- Job: keep a cycling bottle from riding up out of its handlebar cage, by engaging the groove round the bottle.
- Measure from the upper ends of two vertical sleeves, 28 mm apart, with 5.3 mm bores. The top 17 mm of each bore is free; the cage rod's end lies below.
- The sleeves are aluminium, yield at 214 MPa and can be reached from behind.
- The groove is 3 mm deep and 15 mm wide, centred 57 mm above the datum. At the middle, the bottle's wall lies 1.3 mm ahead of the sleeves' centres and the groove's floor 4.34 mm ahead.
- The bottle should not rattle. A spring in front lets it tip forward as it goes in or out.
- Rearward load on the part: up to 20 N.
- Weather, sweat and passing hands; no open ends.
- Yearly need: 100,000.

An inverted U reaches the groove from both sleeves and leaves no end exposed. I bend it from 5 mm 6061 aluminium wire, which fits the bores with 0.3 mm of play.

The legs enter 15 mm. Above the sleeves they draw in slightly, to 26 mm apart, and then lean 7 degrees toward the bottle. The crown's centre line peaks 58 mm above the sleeves, inside the groove. Its front stands 5.08 mm ahead of the sleeves' centres, 0.7 mm past the groove's floor, so the bottle is always lightly pressed.

At 20 N the two legs share 20 × 58 = 1160 N mm. Over 2 × 12.3 mm³ that is 47 MPa, far below yield.

One stake per leg, 0.7 mm deep, fixes the loop. It is struck while the wire is in soft T4, so that the rod swells inside the harder sleeve; ageing to T6 follows.

The model, in FreeCAD:

```python
"""Top loop. x runs from the sleeves' centres toward the bottle, z upward; the sleeves' upper ends, the brief's datum, are at z = 75."""

from math import cos, radians, sin, tan
import FreeCAD as App
import Part
from FreeCAD import Vector

rod_d, bend_r = 5, 10
leg_y = 14
loop_r, loop_z, lean_z, lean = 13, 133, 112, 7
plate_z, plate_h = 28, 47
sleeve_bore, sleeve_wall = 5.3, 1.2
loop_in = 15
stake_l, stake_w, stake_depth, stake_taper = 6, 3, 0.7, 30  # a flat punch drives the sleeve's back into the still soft rod
stake_pitch, swell_l = 15, 4  # two stakes in each leg of the cage rod, one in each leg of the loop
sleeve_top = plate_z + plate_h
stake_x = stake_depth - rod_d / 2
stake_z = plate_z + plate_h / 2 + stake_pitch


def bend(before, corner, after):
    """Arc that rounds the corner between two straight lines."""
    u = (before - corner).normalize()
    v = (after - corner).normalize()
    half = u.getAngle(v) / 2
    setback = bend_r / tan(half)
    middle = corner + (u + v).normalize() * (bend_r / sin(half) - bend_r)
    return Part.Arc(corner + u * setback, middle, corner + v * setback)


def loop_lines():
    """One leg of the top loop, and its crown's arc."""
    up = Vector(sin(radians(lean)), 0, cos(radians(lean)))
    foot = Vector(0, leg_y, sleeve_top - loop_in)
    shoulder = Vector(0, leg_y, sleeve_top + rod_d)
    knee = Vector(0, loop_r, lean_z)
    top = knee + up * ((loop_z - lean_z) / up.z - loop_r)
    lower = bend(foot, shoulder, knee)
    upper = bend(shoulder, knee, top)
    leg = Part.Wire([
        Part.LineSegment(foot, lower.StartPoint).toShape(),
        lower.toShape(),
        Part.LineSegment(lower.EndPoint, upper.StartPoint).toShape(),
        upper.toShape(),
        Part.LineSegment(upper.EndPoint, top).toShape(),
    ])
    crown_top = Vector(top.x, 0, top.z) + up * loop_r
    crown = Part.Wire([Part.Arc(top, crown_top, Vector(top.x, -top.y, top.z)).toShape()])
    return leg, crown


def round_rod(path):
    """Rod along a path."""
    first = path.Edges[0]
    start = first.valueAt(first.FirstParameter)
    direction = first.tangentAt(first.FirstParameter)
    profile = Part.Wire([Part.Circle(start, direction, rod_d / 2).toShape()])
    return path.makePipeShell([profile], True, False)


leg, crown = loop_lines()

# The stake dents the leg, and swells it until it fills the sleeve's bore
swell = Part.makeCylinder(sleeve_bore / 2, swell_l, Vector(0, leg_y, stake_z - swell_l / 2))

tip_r = stake_w / 2
wide_r = tip_r + sleeve_wall * tan(radians(stake_taper))
end_y = (stake_l - stake_w) / 2
dent_end = Part.makeCone(tip_r, wide_r, sleeve_wall, Vector(0, end_y, 0), Vector(0, 0, 1), 180)
dent_middle = Part.Face(Part.makePolygon([
    Vector(-tip_r, -end_y, 0),
    Vector(tip_r, -end_y, 0),
    Vector(wide_r, -end_y, sleeve_wall),
    Vector(-wide_r, -end_y, sleeve_wall),
    Vector(-tip_r, -end_y, 0),
])).extrude(Vector(0, 2 * end_y, 0))
dent = dent_middle.multiFuse([dent_end, dent_end.mirror(Vector(0, 0, 0), Vector(0, 1, 0))])
dent.Placement = App.Placement(
    Vector(stake_x, leg_y, stake_z),
    App.Rotation(Vector(0, -1, 0), Vector(0, 0, 1), Vector(-1, 0, 0)),
)

side = round_rod(leg).fuse(swell).cut(dent)
bow = round_rod(crown)

result = side.multiFuse([bow, side.mirror(Vector(0, 0, 0), Vector(0, 1, 0))]).removeSplitter()
Part.show(result)
```
